A welding table's top plate, 25 mm thick, needs a stiffener along its centre line. Datum: the middle of the edge that touches the plate's underside.

There are 1950 mm between the end sides, which reach 175 mm down, with 6 mm fillet welds in the upper corners. Three cross ribs, 12.7 thick, are already in place at 0 and ±500. Where you cross them, their webs reach down to 94.6 mm below the plate, and are open underneath. The table lies face down, so your piece is lowered over them.

Clamping bolts, up to 31 mm across and 30 long, come through the plate every 100 mm from -900 to 900, and through each end side 75 mm down. The top may carry 1600 kg in the middle. One per table makes 300 a year.

Since it goes on over the cross ribs, this rib has slots that open toward the plate: three of them, 95.4 deep and 13.5 wide, with 0.8 mm of play so it drops on and can be pushed to one side for welding. They fall at holes in the plate, where material has to go anyway.

The bolts need 19 reliefs along the plate and one at each end, all 44 wide and 40 deep with round ends. The upper corners lose 12 mm to clear the fillets.

I take 12.7 mm S355, laser cut to 1950 x 150, because the outline holds all the work and S355 welds well. Below each slot 54.6 mm of web remains. Carrying the 1600 kg alone, the middle one would see 7.7 kNm over a 135 mm arm, which is 57 kN in 693 mm², about 82 MPa.

The model, in CadQuery:

```python
"""Long rib."""

import cadquery as cq

LENGTH = 2000
DEPTH = 200
PLATE = 25  # plate and aprons: the grip of a system 28 clamping bolt
GRID = 100
RIB_T, RIB_H = 12.7, 150
RIB_XS = (-500, 0, 500)
RELIEF_W, RELIEF_DEPTH = 44, 40  # room for a clamping bolt's tip
LAP_AT = 95  # the ribs' half-lap slots meet this far under the plate
FIT_UP = 0.8  # play of a cut piece that is pushed to one side and welded
SNIPE = 12  # rib corners clear the aprons' fillet welds

side = LENGTH
laps = RIB_XS
lap_y = 0

length = side - 2 * PLATE
rib = (
    cq.Workplane("XY")
    .box(length, RIB_H, RIB_T)
    .translate((0, -RIB_H / 2, 0))
    .edges("|Z and >Y")
    .chamfer(SNIPE)
    .faces(">Z")
    .workplane(origin=(0, 0, 0))
    .rarray(GRID, 1, side // GRID - 1, 1)
    .slot2D(2 * RELIEF_DEPTH, RELIEF_W, 90)
    .cutThruAll()
    .faces(">Z")
    .workplane(origin=(0, 0, 0))
    .pushPoints([(x, PLATE - DEPTH / 2) for x in (-length / 2, length / 2)])
    .slot2D(2 * RELIEF_DEPTH, RELIEF_W)
    .cutThruAll()
    .faces(">Z")
    .workplane(origin=(0, 0, 0))
    .pushPoints([(x + FIT_UP / 2, lap_y) for x in laps])
    .rect(RIB_T + FIT_UP, 2 * abs(LAP_AT + lap_y) + FIT_UP)
    .cutThruAll()
)

result = rib
```
